- Holds a 45 g table microphone beside a cart's mast, just above the display's top edge.
- Datum: the lower of two M4 threads in the mast's left face; x to the left, y to the rear, z up. The second thread is at z = 28.
- The mast's face runs from y = -22 to 28. A cable bushing on it begins at z = 42.
- The microphone's flat base, 36 mm across, sits at x = 109, y = 0, z = 104. An M4 thread in its middle points down.
- The tilting display, with the mounting plate on its back, sweeps everything ahead of y = -42.
- People knock against it: 50 N in any direction at the microphone.
- 300 a year.

The microphone sits out to the side and up, so the bracket is an L-shaped plate with a flange at each end. Both flanges come from the same 2.66 mm DC01 blank with one bend each, and nothing needs welding.

The mast flange is 54 mm high and ends at z = 41, just under the cable bushing. Its two 4.5 mm holes match the threads. The upper flange is 48 mm wide, enough for the 36 mm base, with one 4.5 mm hole for the screw from below.

The plate stands at y = -20, 22 mm behind the display's sweep. A 50 N knock from the front is the hard case, since it bends the plate across its thickness: 50 x 109 / (54 x 2.66² / 6) = 86 MPa. Twisting adds 3 x 50 x 90 / (54 x 2.66²) = 35 MPa of shear, and the steel bears both. A downward knock loads the 54 mm height and gives only 4 MPa. The plate's corners have radii of 14 and 30 mm, and the upper flange's two rear corners have 10 mm. Square ones would stand 13 mm past the microphone's base, about 1.5 m above the floor, where they could cut someone who knocks against them; the rounded ones stand 9 mm past it and have no point. It is coated dark.

The part in FreeCAD (millimetres):

```python
"""Microphone bracket. Here x runs to the right, and the origin lies on the mast's face, 20 ahead of the lower thread and 13 below it."""

import FreeCAD as App
import Part
from FreeCAD import Vector

THICK = 2.66
BEND = 3  # inside radius
CLEAR = {2: 2.4, 2.5: 2.9, 3: 3.4, 4: 4.5, 5: 5.5, 6: 6.6, 8: 9}  # clearance holes
MAST_W = 56
MAST_D = 50
MAST_Y = 185
MAST_FRONT = MAST_Y - MAST_D / 2
MIC_AT, MIC_ROOT, MIC_ARM_H, MIC_BOLTS = Vector(-137, 182, 1530), Vector(-MAST_W / 2, MAST_FRONT + 2, 1413), 54, (13, 41)
LEFT = Vector(-1, 0, 0)
DOWN = Vector(0, 0, -1)


def rounded(shape, radius, *middles):
    """The shape with the edges that have these midpoints filleted."""
    edges = [e for e in shape.Edges if any(e.CenterOfMass.distanceToPoint(m) < 0.01 for m in middles)]
    return shape.makeFillet(radius, edges)


(x, y, top), half = MIC_AT - MIC_ROOT, 24

arm = Part.makeBox(half - x, THICK, MIC_ARM_H, Vector(x - half, 0, 0))
upright = Part.makeBox(2 * half, THICK, top, Vector(x - half, 0, 0))
mast_flange = Part.makeBox(THICK, y + 12, MIC_ARM_H, Vector(-THICK, 0, 0))
upper_flange = Part.makeBox(2 * half, y + 20, THICK, Vector(x - half, 0, top - THICK))
bracket = arm.multiFuse([upright, mast_flange, upper_flange]).removeSplitter()

# the two bends, outside and inside
bracket = rounded(bracket, BEND + THICK, Vector(0, 0, MIC_ARM_H / 2), Vector(x, 0, top))
bracket = rounded(bracket, BEND, Vector(-THICK, THICK, MIC_ARM_H / 2), Vector(x, THICK, top - THICK))

# the corners of the upright plate
bracket = rounded(bracket, 14, Vector(x + half, THICK / 2, MIC_ARM_H))
bracket = rounded(bracket, 30, Vector(x - half, THICK / 2, 0))

# the upper flange's rear corners, which people knock against
bracket = rounded(bracket, 10, *[Vector(x + side, y + 20, top - THICK / 2) for side in (-half, half)])

holes = [Part.makeCylinder(CLEAR[4] / 2, 2 * THICK, Vector(0, y, z), LEFT) for z in MIC_BOLTS]
holes.append(Part.makeCylinder(CLEAR[4] / 2, 2 * THICK, Vector(x, y, top), DOWN))
for hole in holes:
    bracket = bracket.cut(hole)

result = bracket
Part.show(result)
```
